Suction for a robot's gripper passes through the machine's pedestal, and this pipe turns it down toward the floor. At its entry, which is the datum, it fills a rubber coupling for 100 mm pipe, 150 mm deep, whose axis slopes 22° below level. At the exit a swivelling duct cuff, also for 100 mm pipe, grips the last 30 mm under a band clamp; the duct must leave square to the entry axis. An 8 mm stainless strap is welded on 163 mm along the pipe from its entry, and takes the tug of the moving duct. Inside there is 0.2 bar of vacuum, with carton dust; outside, splashes and knocks. 400 a year.

Both ends take 100 mm fittings and the turn is 90°, so one bent tube does it without a weld in the air's path. A bought elbow with two welded stubs would leave seams where dust collects.

I use 304 tube, 100 by 3. It needs no paint, which the clamped ends would lose anyway, and it welds directly to the stainless strap. The wall is thick enough for that weld and for knocks.

The bend has a radius of 250 mm, 2.5 times the diameter, and is made over a mandrel to keep the bore round. The straight leg before it is 150 mm, exactly the coupling's depth, so the strap lands just past the coupling at the start of the bend. The leg after it is also 150 mm. The cuff needs only 30 of that; the rest gives the bending machine a straight length to hold.

The part in OpenSCAD (millimetres):

```openscad
// Feed elbow. The origin is the middle of its entry, and X runs into the pipe. It is drawn with the entry axis level; in place that axis slopes 22 degrees down.

$fn = 96;

FEED_D = 100;
FEED_WALL = 3;
FEED_LEG = 150;
FEED_R = 250;
FEED_BEND = 90;

BEND_FN = 360;
eps = 0.01;

// A solid bar along the pipe's axis; past lengthens it beyond both ends.
module swept_bar(d, past = 0) {
    // entry leg
    translate([-past, 0, 0])
        rotate([0, 90, 0])
            cylinder(d = d, h = FEED_LEG + past + eps);

    translate([FEED_LEG, 0, -FEED_R]) {
        // bend
        rotate([90, 0, 0])
            rotate([0, 0, 90 - FEED_BEND])
                rotate_extrude(angle = FEED_BEND, $fn = BEND_FN)
                    translate([FEED_R, 0])
                        circle(d = d, $fn = 96);

        // exit leg
        rotate([0, FEED_BEND, 0])
            translate([-eps, 0, FEED_R])
                rotate([0, 90, 0])
                    cylinder(d = d, h = FEED_LEG + past + eps);
    }
}

difference() {
    swept_bar(FEED_D);
    swept_bar(FEED_D - 2 * FEED_WALL, past = 1);
}
```
